The frame of a subsea trencher ends in four steel pipes that slope down at 60 degrees below level. Each open end needs a closure.

- The pipe is 325 mm outside with a 25 mm wall, cut square.
- The closure stays on for the life of the machine and stands no prouder than the pipe's outside.
- The pipe must fill with seawater as the machine is lowered to 50 m, and empty again when it is lifted, so no pressure difference may build up. Its upper end opens through an elbow into a level main tube, which has 12 mm vents in its top.
- Stones over 50 mm stay out.
- It gets knocks on deck and against the trench wall.
- Eight are needed a year.

A flat disc is enough, because the pipe floods and the closure never holds pressure. I cut it by laser from 10 mm S355, the same weldable steel as the pipe.

Its diameter is 300 mm, halfway across the pipe's wall. The disc then rests on 12.5 mm of wall all round, and the other 12.5 mm forms a corner for a fillet weld that stays inside the pipe's outline. No bevel or locating step is needed.

One 40 mm hole in the middle lets water in and out, while air passes through the main tube's vents, and stops the larger stones. Being central, it leaves a pool up to about 60 mm deep in the sloping pipe after a lift. I accept that, since the disc then has no right way round when it is welded.

CAD program (CadQuery, mm):

```python
"""Leg cap."""

import cadquery as cq

TUBE_D = 325
TUBE_WALL = 25
FLOOD_D = 40
END_CAP_T = 10

d = TUBE_D
wall = TUBE_WALL

result = (
    cq.Workplane("XY")
    .circle((d - wall) / 2)
    .circle(FLOOD_D / 2)
    .extrude(END_CAP_T)
)
```
